We need a cup for at least 2 L of cell broth at 1.2 g/ml, spun at up to 7,460 x g and autoclaved at 121 °C. Yearly number: 1,200. The datum is the rim's top face and the cup's centre.

Its metal bucket is an oval, 185 x 144.4 mm inside at rim height, narrowing 2° a side. Both long sides bulge in to 53.6 mm from the centre over 41 mm. The floor is curved at 115.7 mm about a cross axis 42.6 mm down, and flat at 157.7 mm down. The edge is 6.7 mm down.

A gasketed cover sits on the rim, its skirt 5 mm inside. A 2.4 mm wire clip holds it: two facing prongs, ends 8 mm apart, pivot 64 mm to one side and 4.3 mm up; a cross bar latches at the same place opposite. The bar must release by hand. A 3 mm plate slides in along the long midplane.

PPSU stands repeated steam and is clear enough to show the level, and 1,200 a year justifies a mould. The wall is 3 mm with 2° of draft. It can be this thin because the bucket lies close outside and carries the load, with the floor resting curve on curve.

The mouth is 177.8 x 137.2 mm, dented to clear the bucket's bulges. A lip 4.5 mm wide and 3.5 mm thick gives the gasket its land. Across the dents the lip keeps the full oval, which makes a shelf for the clip's two posts outside the seal.

The hinge post has a 2.6 mm hole in each end. The catch post has a lead-in ramp and a lip 1.5 mm proud; its underside rises outward at 35°, so a pull on the clip cams the bar out. Two ribs at each end guide the plate. Their gap is 5.6 mm at the top for easy entry and narrows downwards with the draft.

The model, in CadQuery:

```python
"""Cup. The origin is 43.2 mm below the rim's top face, on the cross axis that the floor is curved about."""

from math import radians, tan
import cadquery as cq

MOUTH_L, MOUTH_W, END_R = 177.8, 137.2, 64
DENT_Y, DENT_HALF, DENT_ANGLE, DENT_ROOT, DENT_BLEND = 50, 22, 48, 10, 16
CUP_H, CUP_WALL, CUP_DRAFT, CUP_FLOOR = 157.7, 3, 2, -114.5  # 2.29 L to the brim; 167 high over its posts and 204 closed
BOTTOM_R, BOTTOM_HALF, BILGE_R, BOTTOM_BLEND = 115.1, 4, 71, 9
RIM_Z, LIP, LIP_T, LIP_ROOT = CUP_FLOOR + CUP_H, 4.5, 3.5, 1
POST_L, HINGE_T, HINGE_H, PRONG_HOLE, PRONG_DEPTH = 23, 5, 8, 2.6, 9
CATCH_T, CATCH_H, CATCH_LIP, CATCH_LEAD = 3.6, 9.5, 1.5, 0.6
CATCH_GRIP, CATCH_SLOPE = 0.3, 35  # the latched bar is sprung against the post, under a lip whose underside rises outward
SLOT_W, SLOT_RIB, SLOT_DEPTH, SLOT_TOP, SLOT_END = 5.6, 1.4, 5, 33, -90
WIRE = 2.4
CLIP_Y = 64
CLIP_Z = 47.5
ON_FLOOR = (True, True, False)
FAR = 300


def slope(angle):
    return tan(radians(angle))


def drafted(outline, grow, z0, z1, angle):
    """The grown outline at z0, drawn to z1 and narrowing by the angle."""
    start = outline(grow).moved(cq.Location(cq.Vector(0, 0, z0)))
    end = outline(grow - abs(z1 - z0) * slope(angle)).moved(cq.Location(cq.Vector(0, 0, z1)))
    return cq.Workplane().placeSketch(start, end).loft(ruled=True)


def oval(grow=0):
    """The mouth without its dents: four arcs."""
    x, rise = MOUTH_L / 2 - END_R, MOUTH_W / 2 - END_R
    y = (x**2 - rise**2) / (2 * rise)
    joint = cq.Vector(x, 0) + cq.Vector(x, y).normalized() * (END_R + grow)
    wire = (
        cq.Workplane()
        .moveTo(joint.x, -joint.y)
        .threePointArc((MOUTH_L / 2 + grow, 0), (joint.x, joint.y))
        .threePointArc((0, MOUTH_W / 2 + grow), (-joint.x, joint.y))
        .threePointArc((-MOUTH_L / 2 - grow, 0), (-joint.x, -joint.y))
        .threePointArc((0, -MOUTH_W / 2 - grow), (joint.x, -joint.y))
        .close()
        .val()
    )
    return cq.Sketch().face(wire)


def dented(grow=0):
    """The mouth with the two dents that leave room for the bucket's bulges."""
    floor = DENT_Y + grow
    root = DENT_HALF - grow * slope(DENT_ANGLE / 2)
    shape = oval(grow)
    for s in (1, -1):
        far = s * (floor + 40 * slope(DENT_ANGLE))
        shape = shape.polygon(
            [(-root, s * floor), (root, s * floor), (root + 40, far), (-root - 40, far), (-root, s * floor)],
            mode="s",
        )
    roots = cq.selectors.BoxSelector((-FAR, -floor - 1, -1), (FAR, floor + 1, 1))
    return (
        shape.reset()
        .vertices(">Y or <Y").fillet(DENT_BLEND + grow)
        .reset()
        .vertices(roots).fillet(DENT_ROOT - grow)
        .reset()
    )


def tub(outline, grow, top, angle, radius, half, bilge, blend):
    """A drafted wall that blends into a bottom curved about the cross axis through the origin."""
    bottom = (
        cq.Workplane("YZ")
        .moveTo(-half - bilge, 0)
        .lineTo(-half - bilge, radius - bilge)
        .tangentArcPoint((-half, radius), relative=False)
        .lineTo(half, radius)
        .tangentArcPoint((half + bilge, radius - bilge), relative=False)
        .lineTo(half + bilge, 0)
        .close()
        .revolve(360, (0, 0, 0), (1, 0, 0))
        .union(cq.Workplane(origin=(0, 0, -30)).box(FAR, FAR, FAR, centered=ON_FLOOR))
    )
    return (
        drafted(outline, grow, top, -radius - 1, angle)
        .intersect(bottom)
        .faces().filter(lambda f: f.BoundingBox().zmax > 0)
        .edges().filter(lambda e: e.BoundingBox().zmax < -30)
        .fillet(blend)
    )


def cup_shape(grow):
    """The cup's inside, grown all round."""
    return tub(dented, grow, RIM_Z, CUP_DRAFT, BOTTOM_R - CUP_WALL + grow, BOTTOM_HALF, BILGE_R - CUP_WALL + grow, BOTTOM_BLEND + grow)


def cup_outside():
    cup = (
        cup_shape(CUP_WALL)
        .intersect(cq.Workplane(origin=(0, 0, CUP_FLOOR)).box(FAR, FAR, FAR, centered=ON_FLOOR))
        .union(drafted(oval, LIP, RIM_Z, RIM_Z - LIP_T, CUP_DRAFT))
    )
    underside = cup.faces("|Z").faces("<Z[1]")
    return underside.newObject(underside.val().innerWires()).edges().fillet(LIP_ROOT)


def rib(grow=0):
    return cq.Sketch().rect(2 * (SLOT_DEPTH + grow), SLOT_RIB + 2 * grow)


def cup_room():
    """The inside, with two ribs at each end that guide the partition."""
    guide = drafted(rib, 0, SLOT_TOP, SLOT_END, -0.5).val()
    guides = (
        cq.Workplane()
        .rarray(MOUTH_L, SLOT_W + SLOT_RIB, 2, 2)
        .eachpoint(lambda loc: guide.moved(loc))
    )
    return cup_shape(0).cut(guides)


CATCH_FACE, CATCH_ROOT = WIRE / 2 - CLIP_Y - CATCH_GRIP, CLIP_Z + WIRE / 2 * slope(45 - CATCH_SLOPE / 2)
CATCH_Z = CATCH_ROOT + CATCH_LIP * slope(CATCH_SLOPE)


def cup_posts():
    catch = (
        cq.Workplane("YZ")  # the clip's bar rides down the ramp and snaps under the lip; a pull on the clip cams it out again
        .polyline([
            (CATCH_FACE + CATCH_T, RIM_Z), (CATCH_FACE + CATCH_T - 0.2, RIM_Z + CATCH_H), (CATCH_FACE + CATCH_LEAD, RIM_Z + CATCH_H),
            (CATCH_FACE - CATCH_LIP, CATCH_Z + 0.6), (CATCH_FACE - CATCH_LIP, CATCH_Z), (CATCH_FACE, CATCH_ROOT), (CATCH_FACE, RIM_Z),
        ])
        .close()
        .extrude(POST_L, both=True)
        .intersect(cq.Workplane(origin=(0, -CLIP_Y, RIM_Z)).rect(POST_L, POST_L).extrude(CATCH_H, taper=1))
    )
    hinge = (
        cq.Workplane(origin=(0, CLIP_Y, RIM_Z))
        .rect(POST_L, HINGE_T)
        .extrude(HINGE_H, taper=1)
        .edges("|X").edges(">Z")
        .fillet(2)
    )
    for s in (1, -1):
        prong = (
            cq.Workplane("YZ", origin=(s * POST_L / 2, CLIP_Y, CLIP_Z))
            .circle(PRONG_HOLE / 2)
            .extrude(-s * PRONG_DEPTH)
        )
        hinge = hinge.cut(prong)
    return catch.union(hinge)


result = cup_outside().cut(cup_room()).union(cup_posts())
```
